Design the bar that links a robot's steering lever to one front wheel. There are two per robot, so 60 a year.

At each end sits a bought rod end with a female M10 x 1.5 thread. From the middle of its ball to the mouth of the thread is 43 mm, and the thread is 20 mm deep. A 5 mm thick jam nut locks it. With the wheels straight ahead the two balls are 214 mm apart, and the length must be adjustable to set the toe.

A clutch in the steering drive slips at 1.3 kN along one bar, push or pull. When both front wheels hit a kerb together, the two bars' pushes cancel at the lever and the clutch doesn't slip. Up to 4.6 kN then acts on each wheel, 75 mm outside its steering pivot, and the bar holds against it 72 mm behind that pivot: a push of up to 4.8 kN. The balls keep bending away from it. It runs behind the front axle beam, partly under an open cover, in water, grit and road salt.

The M10 threads set the size, not the load. At the thread's relief the bar is 7.75 mm across, and 4,800 N / 47 mm² gives 102 MPa, while stainless 303 yields at 190 MPa or more. A 12 mm bar over 214 mm would buckle only at about 42 kN, so the relief would yield first.

So it is 12 mm bright bar, left as it comes between the ends, and only the ends are turned and threaded. Stainless 303 cuts easily and needs no plating, which would be scraped off the threads at every adjustment.

The bar is 160 mm long. That puts 16 mm of thread into each rod end, 1.6 diameters, and leaves 4 mm to screw further in. Each end is turned down over 30 mm: 27 mm of thread and a 3 mm relief. With the jam nut on, 6 mm of thread stays free. Turning a rod end by half a turn, with its ball unbolted, changes the length by 0.75 mm.

CAD program (build123d, mm):

```python
"""Tie rod."""

from build123d import *

PITCH = {3: 0.5, 4: 0.7, 5: 0.8, 6: 1, 8: 1.25, 10: 1.5, 12: 1.75}
KINGPIN_X = 250
ARM_INSET = 20
PITMAN_PIN = 16
ROD_END_H = 43
TIE_SPAN = KINGPIN_X - ARM_INSET - PITMAN_PIN
TIE_LENGTH = TIE_SPAN - 2 * (ROD_END_H - 16)


def outline(points, radius=0):
    """A face through points, with its corners rounded."""
    turn = sum(a[0] * b[1] - b[0] * a[1] for a, b in zip(points, [*points[1:], points[0]]))
    with BuildSketch() as face:
        Polygon(*(points if turn > 0 else points[::-1]), align=None)
        if radius:
            fillet(face.vertices(), radius)
    return face.sketch


def thread_end(d, start, end):
    """Relief, thread and tip of a turned stud, as (radius, z) points."""
    root = d / 2 - 0.75 * PITCH[d]
    return [(root, start), (root, start + 3), (d / 2, start + 3), (d / 2, end - 1.3), (d / 2 - 1.3, end), (0, end)]


TIE_HALF = [(6, TIE_LENGTH / 2 - 30), *thread_end(10, TIE_LENGTH / 2 - 30, TIE_LENGTH / 2)]
TIE_PROFILE = [*((r, -z) for r, z in reversed(TIE_HALF)), *TIE_HALF]
profile = TIE_PROFILE

with BuildPart() as solid:
    with BuildSketch(Plane.XZ):
        add(outline(profile))
    revolve(axis=Axis.Z)

result = solid.part
```
